- Closes the open underside of a small robot arm's base and holds the arm to a bench.
- Datum: the arm's vertical turning axis; X across, Y to the rear.
- Bench: four M6 socket-head screws from above, on 128 mm (X) × 68 mm (Y) about the axis.
- Base housing: stands on top. It is round, 116 mm across, with a box behind it to X ±63 and Y 73.
- A screen on the box reaches Y 81.6, and plugs reach X −73.5.
- Four M4 screws come down through the housing on 78 × 48 mm about the axis. They reach 4.4 mm below its underside.
- Nothing may stand out below the bench face.
- Tipping moment: up to 12 N m in any direction.
- Footprint: at most 180 mm square.
- Dry classroom, often wiped; 2,000 a year.

The plate has to take two screw patterns and stay flat, so a plain sheet is enough. I laser cut it from 5052-H32 aluminium, tap the four M4 holes and powder coat it.

Thickness follows from the M4 screws. They reach 4.4 mm down, so 5 mm gives them about six turns and keeps their ends 0.6 mm off the bench. At 12 N m across the 48 mm pitch, each of two screws pulls 12 / 0.048 / 2 = 125 N, which that thread carries easily.

The outline is 148 mm square, with its centre 8 mm behind the axis. It therefore runs from Y −66 to Y 82 and ends just past the screen, and at X ±74 just past the plugs. The 6.6 mm bench holes clear M6 and lie 10 mm in from the side edges. Corners are rounded to 3 mm.

The part in CadQuery (millimetres):

```python
"""Base plate."""

import cadquery as cq

PLATE_SIDE, PLATE_THICK, PLATE_SHIFT, PLATE_CORNER = 148, 5, 8, 3
BENCH_PITCH, BENCH_HOLE = (128, 68), 6.6  # for M6, with heads and key clear of the round housing and its box
BASE_WELLS = (78, 48)

plate = (
    cq.Workplane("XY")
    .center(0, PLATE_SHIFT)
    .rect(PLATE_SIDE, PLATE_SIDE)
    .extrude(PLATE_THICK)
    .edges("|Z")
    .fillet(PLATE_CORNER)
)
bench_holes = cq.Workplane("XY").rarray(*BENCH_PITCH, 2, 2).circle(BENCH_HOLE / 2).extrude(PLATE_THICK)
base_wells = cq.Workplane("XY").rarray(*BASE_WELLS, 2, 2).circle(4 / 2).extrude(PLATE_THICK)

result = plate.cut(bench_holes).cut(base_wells)
```
